This lid closes the belt drive of a rented linear axis. It comes off whenever the belt is changed.

- Housing rim: 184 × 60 mm outside with 6 mm corners; the pocket inside is 176 × 52 mm with 17 mm corners.
- Four tapped M4 holes, each 6 mm in from both edges of a corner.
- The end of the drive stands 2.2 mm proud of the rim and turns.
- The nearest frame post leaves 28 mm in front of the rim.
- It faces a walkway: no snagging heads or sharp edges, and it should survive a knock from a trolley.
- Cardboard dust, no washing.
- It has to find its place by itself, in one hand.
- Yearly need: 500.

The lid must centre itself, clear a turning end and take knocks. I mill it from 6061-T6 plate, the outside first, then the inner side.

It is 6 mm thick with a 3 mm hollow inside, so the drive's end turns with 0.8 mm to spare behind 3 mm of metal. Corners and rim stay full thickness, where the screws and most knocks land.

A spigot 1.5 mm high and 2 mm wide drops into the pocket with 0.15 mm of play all round. It keeps the lid from sliding while the screws are started, and puts a step in the path of dust. A hand must press the lid to the rim until the first screw bites, as its weight hangs in front of the rim and would tip it out. The spigot's edge is chamfered to lead in.

The outer edge is rounded to 4 mm. Button heads, 2.2 mm high, sit in counterbores 2.5 mm deep, so nothing stands out, and 3.5 mm of metal stays under them. Toward each corner the rounding lowers the mouths of these counterbores by 0.54 mm and would leave them a 60° edge, which won't do beside a walkway. A countersink only 0.3 mm deep would miss that edge, so I sink a 90° one 1 mm deep, 10 mm wide at the face: it breaks the mouths by at least 0.3 mm all round.

CAD program (OpenSCAD, mm):

```openscad
// Belt cover.
//
// X = 0 is the housing's rim: the spigot points to +X, and the outer face lies at X = -6.
// Y and Z are the linear axis's own: the lid's middle is at Y = -40, Z = 32, its length along Y.

$fn = 96;

MOTOR_Z = 32;
CLEAR_M4 = 4.5;
BUTTON_SINK = 8;
LEAD_IN = 0.5;                      // chamfer at the spigot's outer edge
HOUSING_L = 184;
HOUSING_W = 60;
HOUSING_R = 6;
HOUSING_Y = -40;
HOUSING_WALL = 4;
POCKET_R = 17;
LID_T = 6;
LID_EDGE_R = 4;
LID_RECESS = 3;
LID_SPIGOT = 1.5;
LID_SPIGOT_W = 2;
LID_PLAY = 0.15;
LID_SINK_T = 2.5;
SINK_MOUTH = 1;                     // 90° countersink at the counterbores' mouths, deep enough for the edge that the rounding lowers
// The screws share their axes with the housing's rounded corners.
LID_SCREWS = [for (i = [1, -1], j = [1, -1])
    [HOUSING_Y + i * (HOUSING_L / 2 - HOUSING_R), MOTOR_Z + j * (HOUSING_W / 2 - HOUSING_R)]];
eps = 0.01;


// The housing's pocket and what fits it, at an inset from the housing's outside.
module pocket_section(inset) {
    r = POCKET_R + HOUSING_WALL - inset;
    translate([HOUSING_Y, MOTOR_Z])
        offset(r = r)
            square([HOUSING_L - 2 * (inset + r), HOUSING_W - 2 * (inset + r)], center = true);
}

// Extrudes a (y, z) section from x0 to x1.
module along_x(x0, x1) {
    translate([x0, 0, 0])
        rotate([90, 0, 90])
            linear_extrude(height = x1 - x0)
                children();
}

// Children at each screw, their Z along +X.
module at_screws(x) {
    for (p = LID_SCREWS)
        translate([x, p[0], p[1]])
            rotate([0, 90, 0])
                children();
}

// The plate, rounded at its outer face.
module plate() {
    hull()
        at_screws(0)
            rotate_extrude()
                polygon(concat(
                    [[0, 0], [0, -LID_T]],
                    [for (a = [-90 : 3.75 : 0])
                        [HOUSING_R - LID_EDGE_R + LID_EDGE_R * cos(a),
                         -LID_T + LID_EDGE_R + LID_EDGE_R * sin(a)]],
                    [[HOUSING_R, 0]]
                ));
}

module spigot() {
    inset = HOUSING_WALL + LID_PLAY;
    hull() {
        along_x(-eps, LID_SPIGOT - LEAD_IN) pocket_section(inset);
        along_x(-eps, LID_SPIGOT) pocket_section(inset + LEAD_IN);
    }
}

// Clearance hole, counterbore and countersink, from the outer face inwards.
module screw_hole() {
    translate([0, 0, -eps]) {
        cylinder(d = CLEAR_M4, h = LID_T + 2 * eps);
        cylinder(d = BUTTON_SINK, h = LID_SINK_T + eps);
        // its tip runs free in the counterbore
        cylinder(r1 = BUTTON_SINK / 2 + SINK_MOUTH + eps, r2 = BUTTON_SINK / 2 - SINK_MOUTH, h = 2 * SINK_MOUTH + eps);
    }
}

module lid() {
    difference() {
        union() {
            plate();
            spigot();
        }
        along_x(-LID_RECESS, LID_SPIGOT + eps)
            pocket_section(HOUSING_WALL + LID_PLAY + LID_SPIGOT_W);
        at_screws(-LID_T) screw_hole();
    }
}

lid();
```
